Spinning inside a hollow shaft of 10 mm bore, this one carries a robot's last wrist motion from one mitre gear to another. Take the first gear's apex as zero; the second lies at 87 mm along the axis. Each gear has a 6 mm bore and a 2 × 2 × 6 key; the hubs end at 16 and 71, and the bores' inner ends lie about 7 mm from each apex. A 0.5 mm shim follows, then a bearing, 6 × 13 × 5, at 16.5 to 21.5 and at 65.5 to 70.5. The bearings' inner rings are 8.2 mm across. Expect 0.4 N m at worst, up to 4,300 rpm, and gear grease all round. One per robot, 300 robots a year.

Speed is high and torque small, so fits matter more than strength. I turn the shaft from bright C45 bar and grind both ends.

The body is 8 mm across. It clears the hollow shaft by 1 mm all round and gives each bearing a shoulder that stays on the inner ring, 8.2 mm across, without touching the seal or outer ring. The bearings press on the journals, which are drawn at 6.001 mm and ground to j5, between 5.998 and 6.003 mm. A journal of 6.005 mm would be 0.002 mm over the top of that fit and could take up a bearing's play. Beyond them the ends are 5.98 mm, so the gears slide on and can be shimmed. The shaft ends at 7.5 and 79.5, 72 mm long, just inside the gears' bores.

Keyseats, 1.2 mm deep, are centred at 12 and 75. The weakest section is there. Counted as a round bar of only 4.8 mm, it sees 16 × 400 ÷ (π × 4.8³) = 18 MPa, which C45 bears without hardening.

CAD program (build123d, mm):

```python
"""Cross shaft."""

import math
from typing import NamedTuple
from build123d import *

FRONT = ((0, 1, 0), (1, 0, 0))


def facing(way, x=0, y=0, z=0):
    return Plane((x, y, z), *way)


def corners(x0, x1, y0, y1, *radius):
    return [(x0, y0, *radius), (x1, y0, *radius), (x1, y1, *radius), (x0, y1, *radius)]


class Mitre(NamedTuple):
    """Straight mitre gear; lengths are taken from the apex of its pitch cone. Its shim ends at back, on a bearing's inner ring."""
    teeth: int
    bore: float
    shaft_end: float
    hub: float
    back: float

    @property
    def key_at(self):
        return self.back - SHIM - 1 - SHAFT_KEY[1] / 2


KNUCKLE_OFFSET = 87
SLIP = 0.02
LIGHT_PRESS = 0.001  # goes on the journal of a thin bearing (j5, which runs from -0.002 to 0.003 on a 6 mm shaft), whose other ring has a slip fit, so that it keeps its play
BEARING_686 = (6, 13, 5)
SHAFT_KEY = (2, 6)
KEY_SUNK = 1.2
SHIM = 0.5
SMALL = Mitre(12, 6, 7.5, 13, 16.5)
SHORT_BAR = 8


def outline(points, plane=Plane.XY):
    """A face through (x, y) or (x, y, corner radius)."""
    stops = []
    for before, here, after in zip(points[-1:] + points[:-1], points, points[1:] + points[:1]):
        corner = Vector(*here[:2])
        if len(here) < 3:
            stops.append([corner])
            continue
        back, on = (Vector(*before[:2]) - corner).normalized(), (Vector(*after[:2]) - corner).normalized()
        half = math.radians(back.get_angle(on)) / 2
        run = here[2] / math.tan(half)
        stops.append([corner + back * run, corner + (back + on).normalized() * here[2] * (1 / math.sin(half) - 1), corner + on * run])
    edges = []
    for stop, following in zip(stops, stops[1:] + stops[:1]):
        edges += [Edge.make_three_point_arc(*stop)] if len(stop) > 1 else []
        edges += [Edge.make_line(stop[-1], following[0])] if (stop[-1] - following[0]).length > 1e-6 else []
    return Face(Wire(edges)).moved(plane.location)


def turned(profile, plane=Plane.XY):
    """A body of revolution about the plane's z, from (radius, z) or (radius, z, corner radius)."""
    return Solid.revolve(outline(profile, Plane.XZ), 360, Axis.Z).moved(plane.location)


def prism(points, plane, z0, z1):
    return Solid.extrude(outline(points, plane.offset(z0)), plane.z_dir * (z1 - z0))


def take(*solids):
    add(list(solids), mode=Mode.SUBTRACT)


def chamfered(points):
    """A turned profile from (radius, z) or (radius, z, chamfer)."""
    out = []
    for before, here, after in zip(points[-1:] + points[:-1], points, points[1:] + points[:1]):
        corner = Vector(*here[:2])
        out += [tuple(corner + (Vector(*other[:2]) - corner).normalized() * here[2])[:2] for other in (before, after)] if len(here) > 2 else [here]
    return out


class Shaft(NamedTuple):
    """A turned profile, (diameter of the seat, z of the middle) for each key, and (diameter, from, to) for each track that is ground into it."""
    profile: list
    keys: list
    tracks: tuple = ()


def key_plane(d, z):
    """The floor of a keyseat."""
    return facing(FRONT, d / 2 - KEY_SUNK, 0, z)


def key_outline(play=0):
    wide, long = ((size - play) / 2 for size in SHAFT_KEY)
    return corners(-wide, wide, -long, long, wide)


def cut_keyseats(design):
    take(*(prism(key_outline(), key_plane(*key), 0, SHAFT_KEY[0]) for key in design.keys))


def journal(bearing, end, shoulder):
    """From a shaft's end to a shoulder: the seat of a hub, then that of a bearing."""
    way = math.copysign(1, shoulder - end)
    seat, fit, start = (bearing[0] - SLIP) / 2, (bearing[0] + LIGHT_PRESS) / 2, shoulder - way * bearing[2]
    return [(seat, end, 0.3), (seat, start - way * 0.5), (fit, start), (fit, shoulder)]


def geared(gear, bearing, apex, way):
    """The journal of a gear whose apex lies at that z; the shaft runs from it along way."""
    return journal(bearing, apex + way * gear.shaft_end, apex + way * (gear.back + bearing[2]))


def solid_shaft(body, rear, front, keys, *tracks):
    return Shaft(chamfered([(0, rear[0][1]), *rear, *body, *reversed(front), (0, front[0][1])]), [(SMALL.bore, z) for z in keys], tracks)


def short_shaft(span):
    rear, front = geared(SMALL, BEARING_686, 0, 1), geared(SMALL, BEARING_686, span, -1)
    return solid_shaft([(SHORT_BAR / 2, end[-1][1]) for end in (rear, front)], rear, front, [SMALL.key_at, span - SMALL.key_at])


CROSS_SHAFT = short_shaft(KNUCKLE_OFFSET)


def ring(bore, outside, z0, z1):
    return turned(corners(bore / 2, outside / 2, z0, z1))


design = CROSS_SHAFT

with BuildPart() as part:
    add(turned(design.profile))
    for d, z0, z1 in design.tracks:
        take(ring(d, d + 2, z0, z1))
    cut_keyseats(design)

result = part.part
```
